All leads of a palletizing robot rise through the middle of its first axis. A tube has to part them from the grease of the gears round it.

Heights are from the end face of the reducer's fixed carrier, upward.
- Carrier: bore 100.5, with six M6 threads on a 122 circle in its end face, where there is room for 190 across. Grease must not leak down this bore; an O-ring of 2.5 cord is available.
- Gears turn round the tube; the narrowest has a bore of 102.
- A lip seal for a shaft of 100 sits in the turret from 213.5 to 223.5, its lip at about 216.5. It turns with the turret, at 123 degrees a second at most.
- The leads fill a circle of 79 and twist as the turret turns. A plastic liner with a wall of 2 and a top collar 94 x 3 keeps them off the metal. It is pressed in, 0.08 larger than the tube's bore.

We build 150 robots a year.

Outside, gears and seal leave only one useful size: 100 mm. Inside, leads of 79 mm and a liner of 2 mm a side need at least 83. A bore of 90 leaves the leads 86 mm to twist in and keeps a wall of 5, enough for the O-ring's groove, which is 2 mm deep measured from the carrier's bore.

I turn it from thick C45 tube, bought with a bore some 5 mm too small. The bore is turned too, to 90 H8 (0 to +0.054 mm), which leaves the liner a grip of at least 0.026 mm; a bore left as drawn strays by tenths, and the liner would jam or hang loose. Only the seal's land is ground. It needs no hardening: at 123 degrees a second the lip rubs at about 0.1 m/s.

The tube is 222 mm long above its flange, so it ends 5.5 mm past the lip. A recess of 94 x 3 mm in its top takes the liner's collar, from which the liner hangs. At the foot a flange of 138 x 8 mm takes the six M6 screws, and the groove lies 14 mm above it, inside the carrier.

The top end is a poor start for the seal: its chamfer is 1 mm at 45 degrees, where a lip for 100 mm wants a cone of 15 to 30 degrees from about 94.5 mm, and the recess leaves no wall for that. Pushed over it bare, the lip could fold and let grease through to the leads. So the seal is fitted over a tapered plastic sleeve, a tool that serves for all the robots. Its cone widens at 25 degrees from 94 to 101 mm, and its skirt, 0.5 mm thick, reaches 3 mm down over the tube's end. The lip slides off the skirt on to the ground land and comes to rest 2.5 mm below it, and the sleeve is then drawn off upward.

The model, in FreeCAD:

```python
"""Waist tube."""

import math
import FreeCAD as App
import Part
from FreeCAD import Vector

CLEAR = {3: 3.4, 4: 4.5, 5: 5.5, 6: 6.6, 8: 9, 10: 11, 12: 13.5, 16: 17.5, 20: 22}


def polar(length, angle, z=0):
    return Vector(length * math.cos(math.radians(angle)), length * math.sin(math.radians(angle)), z)


def chamfered(points):
    """A half section's corners in the XZ plane, with the chamfers cut."""
    plain, out = [Vector(p[0] / 2, 0, p[1]) for p in points], []
    for k, p in enumerate(points):
        beside = (plain[k - 1], plain[(k + 1) % len(plain)])
        out += [plain[k] + (q - plain[k]).normalize() * p[2] for q in beside] if len(p) > 2 else [plain[k]]
    return out


def half_section(points):
    corners = chamfered(points)
    return Part.Face(Part.makePolygon(corners + [corners[0]]))


PILOT = 6  # length of the carriers' and motors' pilots
BASE_TOP = 330
WAIST_SEAL_TOP = 548

TUBE_PLAY = 0.5
TUBE_RING = 14
GROOVE = (2, 3.4)


def tube_groove(sleeve):
    return (sleeve + TUBE_PLAY - 2 * GROOVE[0], TUBE_RING - GROOVE[1] / 2, TUBE_RING + GROOVE[1] / 2)


def cable_sleeve(sleeve, bore, flange, thick, length, recess):
    """The tube through a hollow reducer; z = 0 is the top of its flange. Its upper end has a recess (diameter, depth)."""
    root, z0, z1 = tube_groove(sleeve)
    mouth = [(sleeve, length, 1), (recess[0], length, 0.5), (recess[0], length - recess[1]), (bore, length - recess[1], 0.5)]
    section = [(bore, -thick, 2), (flange, -thick, 0.5), (flange, 0, 0.5), (sleeve, 0), (sleeve, z0), (root, z0), (root, z1), (sleeve, z1), *mouth]
    return half_section(section).revolve(Vector(0, 0, 0), Vector(0, 0, 1), 360)


SLEEVE_SCREWS = (122, 6, 6)  # circle's diameter, count, screw
# The bore is turned to H8. The seal goes on over a tapered fitting sleeve, for the recess leaves no wall for a lead-in cone
WAIST_SLEEVE, WAIST_FLANGE, WAIST_THICK = 100, 138, 8
WAIST_BORE, WAIST_TUBE_LENGTH = 90, WAIST_SEAL_TOP - 2 - BASE_TOP + PILOT
LINER_COLLAR = (94, 3)

tube = cable_sleeve(WAIST_SLEEVE, WAIST_BORE, WAIST_FLANGE, WAIST_THICK, WAIST_TUBE_LENGTH, LINER_COLLAR)

ring_d, count, screw = SLEEVE_SCREWS
holes = [
    Part.makeCylinder(CLEAR[screw] / 2, WAIST_THICK + 2, polar(ring_d / 2, 360 * k / count, -WAIST_THICK - 1))
    for k in range(count)
]

result = tube.cut(holes)
Part.show(result)
```
